To take out the play between a stainless two-start Tr10 x 4 screw and the main nut of a syringe pump, a second nut rides above the main one in the carriage's 16 mm bore. Heights are from the carriage's underside: a 15 mm wide spring pushes the nut up with 68 N from 19 mm, and a fixed 3 mm pin at 24 mm reaches in to 6.5 mm from the axis and must stop it from turning, yet let it creep upwards as the threads wear. It goes in from below after the pin is fitted, the bore is open up to 39 mm, the screw turns at up to 900 rpm, and the yearly need is 600.

The nut must slide but not turn, so it is a plain cylinder with a keyway for the pin. It is turned and threaded from phosphor bronze, which runs well on stainless steel. Its 15.95 mm outside slides in the bore.

A length of 10 mm gives five thread turns, about 141 mm², so the spring loads them with only 0.5 MPa.

The 3.1 mm keyway is open at the top, because the nut rises past the pin from below. Its floor is 6.3 mm from the axis: 0.2 mm clear of the pin, and 1.05 mm outside the thread's root. It ends 0.8 mm below the pin, which is the travel left for wear. That is less than half the 2 mm thread pitch, so the nut cannot be seated with the spring slack.

The keyway is milled at a set angle to the thread, because that angle sets the nut's height on the screw: each 9° of error moves the nut by 0.1 mm and changes the 0.8 mm of travel by as much.

The part in CadQuery (millimetres):

```python
"""Backlash nut.

z = 0 is the nut's underside, 19 mm above the carriage's. THREAD_Z, CARRIAGE_Z, NUT_Z and FOLLOWER_Z
are heights in the pump, where the carriage's underside is at 97 mm.
"""

import math
import cadquery as cq

THREAD_PITCH = 2
LEAD = 4
THREAD_TIP = 0.65
THREAD_ANGLE = 30
NUT_BORE, NUT_ROOT = 8, 10.5
THREAD_Z = (26, 133)
NUT_D = 15.95
NUT_LENGTH = 12
NUT_FLANGE_T = 4
NUT_SPRING = dict(wire=1.7, outer=15, active_coils=2.5, free_length=16.5, fitted_length=11)  # 68 N; a 25 mL syringe draws with 57 N at most
FOLLOWER_LENGTH, KEYWAY_WIDTH, KEYWAY_FLOOR = 10, 3.1, 6.3
KEY_TRAVEL = 0.75  # for wear
KEYWAY_END = FOLLOWER_LENGTH / 2 - KEYWAY_WIDTH / 2 - KEY_TRAVEL
CARRIAGE_Z = (97, 136)
NUT_Z = CARRIAGE_Z[0] - NUT_FLANGE_T
FOLLOWER_Z = NUT_Z + NUT_LENGTH + NUT_SPRING["fitted_length"]
LEAD_IN = 0.3


def thread_grooves(root_r, mouth_r, first, last):
    """One turn of the trapezoidal groove at each pitch; the middle of the first one starts at z = first on +x."""
    mouth = THREAD_TIP + 2 * abs(mouth_r - root_r) * math.tan(math.radians(THREAD_ANGLE / 2))
    turn = (
        cq.Workplane("XZ")
        .polyline([(root_r, -THREAD_TIP / 2), (mouth_r, -mouth / 2), (mouth_r, mouth / 2), (root_r, THREAD_TIP / 2)])
        .close()
        .sweep(cq.Wire.makeHelix(LEAD, LEAD, root_r), isFrenet=True)
        .val()
    )
    return [turn.moved(cq.Location((0, 0, first + k * THREAD_PITCH))) for k in range(int((last - first) / THREAD_PITCH) + 1)]


def nut_phase(seat_z):
    """The grooves of a nut that stands at seat_z lie half a pitch off the screw's."""
    return (THREAD_Z[0] + THREAD_PITCH / 2 - seat_z) % THREAD_PITCH


def nut_grooves(seat_z, length):
    return thread_grooves(NUT_ROOT / 2, NUT_BORE / 2 - 0.1, nut_phase(seat_z) - LEAD - THREAD_PITCH, length + 1)


keyway = (
    cq.Workplane("XZ", origin=(0, KEYWAY_FLOOR, 0))
    .center(0, KEYWAY_END + FOLLOWER_LENGTH)
    .slot2D(2 * FOLLOWER_LENGTH, KEYWAY_WIDTH, 90)
    .extrude(-3)
)

nut = (
    cq.Workplane("XY")
    .circle(NUT_D / 2)
    .extrude(FOLLOWER_LENGTH)
    .edges("%CIRCLE")
    .chamfer(LEAD_IN)
    .faces(">Z")
    .workplane()
    .hole(NUT_BORE)
    .cut(keyway)
)

result = cq.Workplane(obj=nut.val().cut(*nut_grooves(FOLLOWER_Z, FOLLOWER_LENGTH)).clean())
```
